Wire spools that run on will tangle. Ours holds 10 kg of aluminium wire on a fixed 20 mm aluminium axle between two arms, and a friction disc at each end should brake it with about 0.25 N m.

The spool's end faces are bare aluminium, 152 mm apart; the arms stand 160 mm apart. A bowed spring washer at one end presses everything together with 33 N. It bears between diameters of 21 and 36 mm and is 2 mm high when fitted. The rest of the gap belongs to the two discs, which should be alike.

The spool turns slowly, at most 5 turns a minute when full. There is vacuum, so no oil or grease, and temperatures reach 120 °C by day. Make four a year.

With oil ruled out, the disc must rub dry on aluminium without seizing. Metal on metal can weld in vacuum, so I choose phenolic laminate. The discs don't part the spool's bore from the aluminium axle, though: the spool needs a dry bush there.

The gap sets the thickness: 160 − 152 − 2 = 6 mm, or 3 mm for each disc. The outside is 36 mm, which gives the spring washer its full seat. The bore is 20.3 mm and turns freely on the axle.

Friction then acts at a mean radius of 14 mm on both ends: 2 × 33 N × 14 mm × 0.27 = 0.25 N m. The friction value of 0.27 is an assumption to be tested; a stiffer or softer washer corrects it. The pressure is only 0.05 MPa, so wear will be slow.

A plain ring is turned, bored and parted from rod in one chucking, and it can go in either way round.

CAD program (CadQuery, mm):

```python
"""Drag disc."""

import cadquery as cq

SPOOL_AXLE_D = 20
DRAG_D = 36
DRAG_T = 3

result = (
    cq.Workplane("XY")
    .circle(DRAG_D / 2)
    .circle((SPOOL_AXLE_D + 0.3) / 2)
    .extrude(DRAG_T)
)
```
